- The hand knob on an exercise bike's brake: turned to set the resistance, pushed down to stop the flywheel.
- It sits on an M10 rod between two M10 nuts, 16 mm across flats. The lower nut is 8.4 mm high and must turn with the knob; a jam nut under it, 5 mm high, locks it to the rod. Datum: the lower nut's top face.
- Below, the rod enters a square bush, 30.2 mm over its rounded corners. The bush's top is between 13 and 26 mm under the datum, depending on setting and push.
- A removable cap closes the top, so that the upper nut can be reached. It has a 53.7 mm round plug, 4 mm deep, with two barbs that stand out 0.4 mm.
- Load: 300 N straight down on the cap, and turning by a sweaty hand.
- Indoors; 20,000 a year.

A push of 300 N must reach the rod without relying on a plastic thread, so the knob is clamped between the two steel nuts. A 3 mm floor lies between them; the push bears on the lower nut's chamfered face, a ring 14.6 mm outside and 10.4 mm inside, at about 300 / 82 mm² = 3.7 MPa, which is little for ABS. A hexagonal pocket, 16.2 mm across flats, makes that nut turn with the knob.

The grip is 60 mm across and 18 mm high, with 16 flutes for wet fingers. It narrows towards the bottom, which also gives the mould its draft.

Above the floor the knob is an open bowl, so a socket reaches the upper nut. A groove 0.4 mm deep runs all round inside the rim, so the cap snaps in at any angle. It is shallow enough for the rim to spring off the mould's core.

A skirt of 31 mm bore hangs below. It passes over the bush's corners and hides the rod and nuts at the lower settings.

The part in FreeCAD (millimetres):

```python
"""Brake knob. z = 0 is the grip's underside; the datum, the lower nut's top face, is at z = 5."""

from math import acos, cos, degrees, radians, sin, tan
import FreeCAD as App
import Part
from FreeCAD import Vector

KNOB_D = 60
KNOB_BAND = 18
KNOB_SEAT = 5


def turned(*profile):
    """A round body from (r, z) corners."""
    points = [Vector(r, 0, z) for r, z in profile]
    face = Part.Face(Part.makePolygon(points + points[:1]))
    return face.revolve(Vector(0, 0, 0), Vector(0, 0, 1), 360)


def cone(d, root, tip, draft=1):
    """A boss or core pin, d across at its tip."""
    return turned((0, root), (d / 2 + abs(tip - root) * tan(radians(draft)), root), (d / 2, tip), (0, tip))


def polar(r, angle, z):
    return Vector(r * cos(radians(angle)), r * sin(radians(angle)), z)


CAP_BARB = (2.4, 0.5)


def knob_band(scale_by, z):
    """The grip's outline: a circle with 16 finger scallops."""
    r = KNOB_D / 2 * scale_by
    scallop_at = (KNOB_D / 2 + 1.2) * scale_by
    scallop_r = 2.4 * scale_by
    pitch = 360 / 16
    # half the angle that a scallop takes out of the rim
    half = degrees(acos((r**2 + scallop_at**2 - scallop_r**2) / (2 * r * scallop_at)))
    edges = []
    for i in range(16):
        a = i * pitch
        start, end, following = polar(r, a - half, z), polar(r, a + half, z), polar(r, a + pitch - half, z)
        edges.append(Part.Arc(start, polar(scallop_at - scallop_r, a, z), end).toShape())
        edges.append(Part.Arc(end, polar(r, a + pitch / 2, z), following).toShape())
    return Part.Wire(edges)


KNOB_INSIDE, KNOB_BARB = KNOB_D / 2 - 3.2, (CAP_BARB[0], 0.4)  # the cap's two barbs snap into a groove of the knob
KNOB_GROOVE = [(KNOB_INSIDE + out, KNOB_BAND - down) for out, down in ((0, 4), (KNOB_BARB[1], 3), (KNOB_BARB[1], 1.2), (0, 1), (0, 0))]


def hexagon(inradius, z):
    return Part.makePolygon([polar(inradius / cos(radians(30)), 60 * (i % 6), z) for i in range(7)])


# pocket for an ISO 4032 M10 nut
pocket_depth = KNOB_SEAT + 3
nut_pocket = Part.makeLoft(
    [
        hexagon(8.1 + pocket_depth * tan(radians(0.6)), KNOB_SEAT - pocket_depth),
        hexagon(8.1, KNOB_SEAT),
    ],
    True,
    True,
)

knob = Part.makeLoft([knob_band(0.92, 0), knob_band(1, KNOB_BAND)], True, True)
knob = knob.cut(turned((0, 3), (KNOB_INSIDE - 2, 3), *KNOB_GROOVE, (0, KNOB_BAND)))
knob = knob.fuse(turned((15.5, 0), (15.9, -17), (17.8, -17), (18, -7), (19, -6), (19.2, 0)))
knob = knob.fuse(cone(23, 0, KNOB_SEAT + 3))
knob = knob.fuse(cone(23, 0, -3))
knob = knob.cut(nut_pocket)
knob = knob.cut(Part.makeCylinder(5.2, 2 * KNOB_BAND, Vector(0, 0, -KNOB_BAND)))

result = knob.removeSplitter()
Part.show(result)
```
